- Tongue on the spindle of a swing handle. A quarter turn drops it into a keeper, which draws the cabinet's door shut and holds it.
- Datum: spindle axis, and the shoulder on which the tongue seats.
- Spindle: 12 mm across, ending in a 7 mm square 3.8 mm long, with an M4 thread in its end for a screw and a 12 mm washer.
- Keeper: a 2 mm plate across the tongue, its far side 28.5 mm from the axis. Its slot is 8 mm wide and its floor lies 11 mm below the axis. A ramp above draws the door in by 3 mm.
- The door's inner wall limits the swing to a radius of 42.8 mm.
- Load: take 250 N, the operator's limit for any pull in service, as a tug on the latched door.
- Slides on steel at each closing; indoors, up to 95% humidity.
- Quantity: 1,000 a year.

A tug on the door bends the tongue across its thickness, and the square hole is its weak spot. The keeper bears 28.5 mm from the axis and the hole's edge lies at 3.6, so the moment is at most 250 × 24.9 = 6,200 N·mm. Beside the hole 10.8 mm of width remain; at 4 mm thick that gives 10.8 × 4² / 6 = 28.8 mm³ and 216 MPa. S355 carries this with a margin.

The thickness also suits the spindle: its square is 0.2 mm shorter, so the screw and washer clamp the tongue on the shoulder and take out the play of the 7.2 mm hole.

The tongue reaches 38 mm, which puts its end 9.5 mm past the keeper yet inside the swing of 42.8. At 18 mm wide it stays 2 mm above the slot's floor, so the keeper's edge holds it, not the floor.

The outline is flat, so it is laser cut and deburred. Zinc plating protects it from damp.

CAD program (build123d, mm):

```python
"""Door cam."""

from build123d import *

CUT_PLAY = 0.2
CAM_L = 38
CAM_W = 18
CAM_T = 4
CAM_R = 6
CAM_SQUARE = 7
CUT = Mode.SUBTRACT


def at_z(z):
    return Plane.XY.offset(z)


def pads(plane, w, h, spots=((0, 0),), r=0):
    with BuildSketch(plane) as sketch:
        with Locations(*spots):
            RectangleRounded(w, h, r) if r else Rectangle(w, h)
    return sketch.sketch


def pierce(sketch, reach):
    """Cuts the sketch through what lies within reach on both sides of its plane."""
    steps = [(face, face.normal_at() * reach) for face in (sketch if isinstance(sketch, list) else sketch.faces())]
    add([Solid.extrude(face.moved(Pos(-step)), 2 * step) for face, step in steps], mode=CUT)


length = CAM_L
t = CAM_T

with BuildPart() as part:
    extrude(pads(at_z(0), length + CAM_W / 2, CAM_W, [((length - CAM_W / 2) / 2, 0)], CAM_R), t)
    pierce(pads(at_z(0), CAM_SQUARE + CUT_PLAY, CAM_SQUARE + CUT_PLAY), t)

result = part.part
```
